Just behind and below the seat of a dining chair, this rail ties the two rear posts together and gives the seat frame something to be bolted to. Measure from the chair's centre plane, the seat frame's rear face and the frame's mid-height. The posts' inner faces start at ±143 mm on that rear face, open outward by 15° toward the back, and lean out 2° going up. Each has two 8 mm dowels, 21 mm behind the frame's face at heights −1 and −28 mm, 16 mm deep in the rail.

The seat frame, 44 mm high, is drawn against the rail by two M6 bolts at ±65 mm, 2,500 N each, and must be removable. An 8 mm dowel at its centre finds the rail first. The seat's underside, at +22 mm, slides over the rail as the frame goes on. 20,000 a year are needed.

The lower dowels sit at −28 mm, below the seat frame, so the rail has to be deeper than the frame. I make it 60 mm high, which leaves 11 mm from the lower dowels' centres to the bottom edge. Its top lies 1 mm below the seat, so that the seat slides over without catching.

It is moulded beech, 30 mm thick. That takes a 22 mm deep hole for a threaded steel insert at each bolt, with wood left behind the drill's point. Inserts are needed because the bolts must come out and go back.

Both ends are sawn to the posts' compound angle, 15° in plan and 2° in height, so they close on the posts' flat faces without a wedge-shaped gap. The dowel holes run parallel to the rail's length, not square to the ends, so the posts can be pressed straight on. The centre hole is 8.5 mm, because that dowel goes in dry.

CAD program (CadQuery, mm):

```python
"""Rear rail. The origin is its middle, 15 mm behind the seat frame's rear face and 9 mm below the frame's mid-height; y runs to the rear, z up."""

import math
import cadquery as cq

SEAT_TOP = 456
SEAT_T = 20
APRON_H = 44
APRON_R = 2
APRON_Z = SEAT_TOP - SEAT_T - APRON_H / 2
RAIL_H, RAIL_T, RAIL_DROP = 60, 30, 1  # the rear rail, and the gap in which the seat slides over it
RAIL_DOWEL_Y, RAIL_ROWS = 21, (-28, -1)  # its dowels into each post: how far behind the seat frame's rear face, and their heights from the frame's mid-height
POST_X = 157.5
POST_Y = 369
POST_T = 30
TOE, SPLAY = 15, 2  # each post is turned to face the sitter, and leans outward
RAIL_BOLT_X = 65
INSERT_HOLE = 8
INSERT_DEPTH = 22
DOWEL_D = 8
DOWEL_DEPTH = 16
GUIDE_HOLE = 8.5  # the seat frame's dowel slides dry into the rail

RAIL_Y = POST_Y + POST_T / 2 * math.sin(math.radians(TOE))
RAIL_Z = SEAT_TOP - SEAT_T - RAIL_DROP - RAIL_H / 2
HOLE_Z = APRON_Z - RAIL_Z  # the height of the bolts and the guide dowel on the rail


def post_inner_x(y, z):
    """Where a line along x meets the right post's inner face, y and z from the middle of the post's front face, at the seat frame's mid-height."""
    toe, splay = math.radians(TOE), math.radians(SPLAY)
    reach = math.cos(splay) * math.sin(toe) * y + math.sin(splay) * z - POST_T / 2
    return POST_X + reach / (math.cos(splay) * math.cos(toe))


def point_of(d):
    """The length of a twist drill's point."""
    return d / 2 / math.tan(math.radians(118 / 2))


def drill(plane, mouth, d, depth):
    """A drill that enters at the mouth, along the plane's y axis."""
    return (
        cq.Workplane(plane, origin=mouth)
        .polyline([(0, -depth), (d / 2, -depth), (d / 2, depth), (0, depth + point_of(d))])
        .close()
        .revolve(360, (0, 0, 0), (0, 1, 0))
    )


rail = (
    cq.Workplane("YZ")
    .rect(RAIL_T, RAIL_H)
    .extrude(POST_X + POST_T, both=True)
    .edges("|X")
    .fillet(APRON_R)
)

# the ends follow the posts' inner faces
beyond = (
    cq.Workplane("XY")
    .box(100, 200, 200, centered=(False, True, True))
    .translate((-POST_T / 2, 0, 0))
    .rotate((0, 0, 0), (0, 1, 0), SPLAY)
    .rotate((0, 0, 0), (0, 0, 1), -TOE)
    .translate((POST_X, POST_Y - RAIL_Y - RAIL_T / 2, HOLE_Z))
)
rail = rail.cut(beyond).cut(beyond.mirror("YZ"))

# dowels into the posts
for row in RAIL_ROWS:
    x = post_inner_x(RAIL_Y + RAIL_DOWEL_Y - POST_Y, row)
    dowel = drill("ZX", (-x, RAIL_DOWEL_Y - RAIL_T / 2, HOLE_Z + row), DOWEL_D, DOWEL_DEPTH)
    rail = rail.cut(dowel).cut(dowel.mirror("YZ"))

# the guide dowel and the bolts' inserts
rail = rail.cut(drill("XY", (0, -RAIL_T / 2, HOLE_Z), GUIDE_HOLE, DOWEL_DEPTH))
for x in (RAIL_BOLT_X, -RAIL_BOLT_X):
    rail = rail.cut(drill("XY", (x, -RAIL_T / 2, HOLE_Z), INSERT_HOLE, INSERT_DEPTH))

result = rail
```
